Main side plate of a triangular rubber-track unit that rocks on the vehicle's axle. Coordinates are (along, up) in mm from that axle.

- Pivot hub: 98 mm body passes through; its flange has six M8 screws on a 114 mm circle.
- Wheel axles, M10 bolts: (-240, -237), (-82, -279), (0, -279), (82, -279).
- Tension idler, M10: at (240, -237), must move 28 inward and 12 outward.
- M10 bolts also for a frame post at (0, -152), 40 mm across, and a tension bar at (96, -222).
- Two rocking stop pins at (±61.4, -74.9), with 20 mm spigots 11 mm long and 50 mm feet. One takes 13.3 kN in a knock.
- The belt's inner face runs 80 mm outside the triangle between axle and idler centres. Stay inside it.
- Mud and rain; the vehicle is short of mass budget. 240 a year.

Thickness comes first. The hub's M8 screws thread into the plate, and 12 mm gives them one and a half diameters. In 6061-T6 the plate has a third of steel's mass. A stop pin's spigot presses on its hole with 13,300 / (20 x 11) = 60 MPa, well within this alloy.

The laser cuts the outline and windows. The holes that must fit, above all the two 20 mm ones for the stop pins, are then drilled, reamed and tapped in a jig. Powder coat keeps the weather off, with seats and threads masked.

The outline is a 68 mm radius round the hub, tangent to 26 mm noses at the idlers. Its foot ends 297 mm below the axle, 20 mm clear of the belt. Two windows save mass and leave a 28 mm web up the middle, widening at the post so that its 40 mm end seats fully. The idler's slot is 50.4 x 11 mm, for 40 mm of travel.

The part in CadQuery (millimetres):

```python
"""Inner track plate."""

import math
import cadquery as cq

CLEARANCE = {3: 3.4, 4: 4.5, 5: 5.5, 6: 6.6, 8: 9, 10: 11, 12: 13.5}
EDGE_BREAK = 0.3  # brushed onto the cut edges of sheets that are too large to tumble
RIVET_NUT_HEAD = (13, 1.5)
BELT_INNER_R = 80
BELT_OUTER_R = 105
IDLER_SPAN, IDLER_DROP = 240, 237
AXLE_Z = BELT_OUTER_R + IDLER_DROP
INNER_PLATE_T, INNER_APEX_R = 12, 68
ROAD_WHEEL_R, ROAD_WHEEL_PITCH = 38, 82
ROAD_WHEEL_DROP = IDLER_DROP + BELT_INNER_R - ROAD_WHEEL_R
TIE_DROP = 152
PLATE_NOSE_R, PLATE_FOOT_HALF, PLATE_FOOT_DROP = 26, 110, 297
INNER_WINDOW = [(14, -256), (72, -256), (72, -200), (160, -200), (96, -122), (72, -122), (14, -188)]
SLACK_OFF, TAKE_UP, TENSION_DROP, TENSION_BAR_X = 28, 12, 222, 96  # the idler's travel to fit a belt, and to take up its stretch
ROCK_ANGLE = 4
STOP_SPIGOT = (20, 11)
STOP_BUFFER = (56, 40)
STOP_SHOE_FLOOR = 3
PIVOT_HUB_D = 98
PIVOT_HUB_BOLT_R = 57
PIVOT_HUB_BOLTS = 6
TIE_TUBE = (50, 20, 3, 5)
BOX_BOTTOM = 250
PAN_T = 1.5
TIE_BOTTOM = BOX_BOTTOM + PAN_T + RIVET_NUT_HEAD[1]
TIE_Z = TIE_BOTTOM + TIE_TUBE[1] / 2
BOTH = (-1, 1)


def tangent(a, ra, b, rb):
    """Ends of the outer tangent that lies left of the way from circle a to circle b."""
    dx, dy = b[0] - a[0], b[1] - a[1]
    angle = math.atan2(dy, dx) + math.acos((ra - rb) / math.hypot(dx, dy))
    nx, ny = math.cos(angle), math.sin(angle)
    return (a[0] + nx * ra, a[1] + ny * ra), (b[0] + nx * rb, b[1] + ny * rb)


def mirrored(point):
    """The same point on the other half of the plate."""
    return -point[0], point[1]


FIXED_AXLES = [(-IDLER_SPAN, -IDLER_DROP)] + [(k * ROAD_WHEEL_PITCH, -ROAD_WHEEL_DROP) for k in (-1, 0, 1)] + [(0, -TIE_DROP)]
TENSION_AXLE = (IDLER_SPAN, -IDLER_DROP)
TENSION_BAR_AT = (TENSION_BAR_X, -TENSION_DROP)
STOP_X, STOP_Y = (TIE_TUBE[0] + STOP_BUFFER[0]) / 2 + STOP_SHOE_FLOOR, TIE_Z - AXLE_Z
ROCK = math.radians(ROCK_ANGLE)
STOP_PINS = [
    (way * (STOP_X * math.cos(ROCK) - STOP_Y * math.sin(ROCK)), STOP_X * math.sin(ROCK) + STOP_Y * math.cos(ROCK))
    for way in BOTH
]

top, nose = tangent((0, 0), INNER_APEX_R, TENSION_AXLE, PLATE_NOSE_R)
chin, foot = tangent(TENSION_AXLE, PLATE_NOSE_R, (PLATE_FOOT_HALF, PLATE_NOSE_R - PLATE_FOOT_DROP), PLATE_NOSE_R)

window = cq.Workplane("XY").polyline(INNER_WINDOW).close().extrude(INNER_PLATE_T).edges("|Z").fillet(8)

# The flat plate, with its windows and the idler's slot
plate = (
    cq.Workplane("XY")
    .moveTo(-PLATE_FOOT_HALF, -PLATE_FOOT_DROP)
    .lineTo(PLATE_FOOT_HALF, -PLATE_FOOT_DROP)
    .tangentArcPoint(foot, relative=False)
    .lineTo(*chin)
    .tangentArcPoint(nose, relative=False)
    .lineTo(*top)
    .tangentArcPoint(mirrored(top), relative=False)
    .lineTo(*mirrored(nose))
    .tangentArcPoint(mirrored(chin), relative=False)
    .lineTo(*mirrored(foot))
    .tangentArcPoint((-PLATE_FOOT_HALF, -PLATE_FOOT_DROP), relative=False)
    .close()
    .extrude(INNER_PLATE_T)
    .cut(window)
    .cut(window.mirror("YZ"))
    .pushPoints([(IDLER_SPAN + (TAKE_UP - SLACK_OFF) / 2, -IDLER_DROP)])
    .slot2D(SLACK_OFF + TAKE_UP + 10.4, CLEARANCE[10])
    .extrude(INNER_PLATE_T, combine="cut")
)

# Both rims of the outline, the windows and the slot; the round holes are left out
plate = plate.faces("|Z").edges().chamfer(EDGE_BREAK)

holes = (
    cq.Workplane("XY")
    .pushPoints(FIXED_AXLES + [TENSION_BAR_AT])
    .circle(CLEARANCE[10] / 2)
    .pushPoints([(0, 0)])
    .circle(PIVOT_HUB_D / 2 + 0.2)
    .polarArray(PIVOT_HUB_BOLT_R, 30, 360, PIVOT_HUB_BOLTS)
    .circle(8 / 2)
    .pushPoints(STOP_PINS)
    .circle(STOP_SPIGOT[0] / 2)
    .extrude(INNER_PLATE_T)
)

result = plate.cut(holes)
```
